Measuring resistor in the live path of a 63 A protector.

- Value: 0.2 milliohm, steady as it warms; under 1 W at 63 A.
- Datum: middle of the gap between two copper bars, z = 0 on top of the lower bar.
- Lower bar: 11.8 mm wide, begins at y = +3.25, joined on its top face.
- Upper bar: 11.8 mm wide, ends at y = -3.25, joined on its underside at z = 4.4.
- Free length: y = -8.2 to +8.
- Three thin leads, one supply and two sensing, go to a board whose face lies at x = -9.4. The resistance between the sensing points must not depend on how the joints turn out.
- Strip in stock gauges; 200,000 needed each year.

Manganin keeps its resistance nearly constant with temperature, and it can be blanked and bent like copper alloy strip.

The piece keeps the bars' width of 11.8 mm. In 1.52 mm gauge that is 17.9 mm². Two 45-degree bends lift it 2.88 mm from the lower bar to the upper one, which makes the path between the middles of the sensing lugs about 7.5 mm. With 0.47 microohm metre this gives 0.47 x 7.5 / 17.9 = 0.2 milliohm, and 63² x 0.0002 = 0.8 W.

Each end overlaps its bar by 3.75 mm for the joint. Three lugs, 1.5 mm wide and 2.2 long, stand out toward the board. The two sensing lugs stand on free strip inside the joints, just clear of the bends, with their centres at y = +3.25 and -3.25. The die thus sets 7.5 mm between their middles, so 0.2 milliohm wherever the joints start. If they sat on the laps instead, with their inner edges 6.5 mm apart at the bars' edges, the joints would affect the measured length: 7.5 mm if they start at the bars' edges, but 9 mm, which is 20% more, if they start beyond the lugs. At least 10.5 mm of strip would then carry the current, which gives 0.47 x 10.5 / 17.9 = 0.276 milliohm and 1.1 W. To make room for the lugs, both bars must be cut back by 0.75 mm, to y = +4 and -4, before the part is made; their designer is asked to do so, and the laps are drawn to suit. On the bars as they are, joints could start under the lugs' middles and would still affect the measured length. Joints that start at the bars' new edges lie 9 mm apart, which gives 0.47 x 9 / 17.9 = 0.236 milliohm and 0.94 W. To stay under 1 W, each weld must start within 0.25 mm of its bar's edge: 9.5 mm gives 0.249 milliohm and 0.99 W, but welds that start 1.5 mm in leave 12 mm, which gives 0.315 milliohm and 1.25 W. The third lug, at the far end of the lower lap, takes the supply lead.

The part in build123d (millimetres):

```python
"""Shunt."""

from math import radians, tan
from build123d import *

TERM_X = 11
TONGUE_W = 6.6
SHUNT_T, SHUNT_GAP, SHUNT_R, SHUNT_ANGLE, LAP = 1.52, 8, 1.5, 45, 3.75  # 0.2 milliohm between the sensing lugs; the gap is that of the bars once cut back
LUG_L = 2.2
LUG_W = 1.5
RELAY_X = 8.4
RELAY_L = 37
BLADE_Z = 31
LEAF_T = 0.3
LEAF_R = 1
CONTACT_H = 1.5
STRAP_W = 2 * (TERM_X + TONGUE_W / 2 - RELAY_X)
PACK_T, CONTACT_BAR_Z = 3 * LEAF_T, BLADE_Z + CONTACT_H + 2
BAR_TOP = BLADE_Z - PACK_T
SHUNT_STEP = CONTACT_BAR_Z - SHUNT_T - BAR_TOP
SHUNT_LUGS = [SHUNT_GAP / 2 + LAP - LUG_W / 2, (SHUNT_GAP - LUG_W) / 2, -(SHUNT_GAP - LUG_W) / 2]  # supply, then the two sensing leads
CUT = Mode.SUBTRACT


def strap(points, thickness, radius, holes=()):
    """A flat stamping with rounded corners; holes are (x, y, d)."""
    with BuildPart(mode=Mode.PRIVATE) as part:
        with BuildSketch() as blank:
            Polygon(*points, align=None)
            fillet(blank.vertices(), radius)
            for x, y, d in holes:
                with Locations((x, y)):
                    Circle(d / 2, mode=CUT)
        extrude(amount=thickness)
    return part.part


def flat_shunt(thickness, stretch=0):
    """stretch is the length that its step takes up. The sensing lugs stand on free strip between the welds, so the die sets the length that is measured."""
    a, end = STRAP_W / 2, SHUNT_GAP / 2 + LAP
    lugs = [(x, y + s * LUG_W / 2) for y in SHUNT_LUGS for x, s in ((-a, 1), (-a - LUG_L, 1), (-a - LUG_L, -1), (-a, -1))]
    return strap([(x, y - stretch * (y < 0)) for x, y in [(-a, -end), (a, -end), (a, end), *lugs[1:]]], thickness, 0.7)


def bent(flat, thickness, *line, radius=LEAF_R):
    """A stamping bent along a line of (y, z) corners."""
    outline = Pos(0, 0, -5) * flat(10)
    with BuildPart(mode=Mode.PRIVATE) as part:
        with BuildSketch(Plane.YZ):
            with BuildLine():
                FilletPolyline(*[(y, z + thickness / 2) for y, z in line], radius=radius + thickness / 2)
            trace(line_width=thickness)
        extrude(amount=STRAP_W, both=True)
        add(outline, mode=Mode.INTERSECT)
    return part.part


run = SHUNT_STEP / 2 / tan(radians(SHUNT_ANGLE))

result = bent(flat_shunt, SHUNT_T, (-RELAY_L, SHUNT_STEP), (-run, SHUNT_STEP), (run, 0), (RELAY_L, 0), radius=SHUNT_R)
```
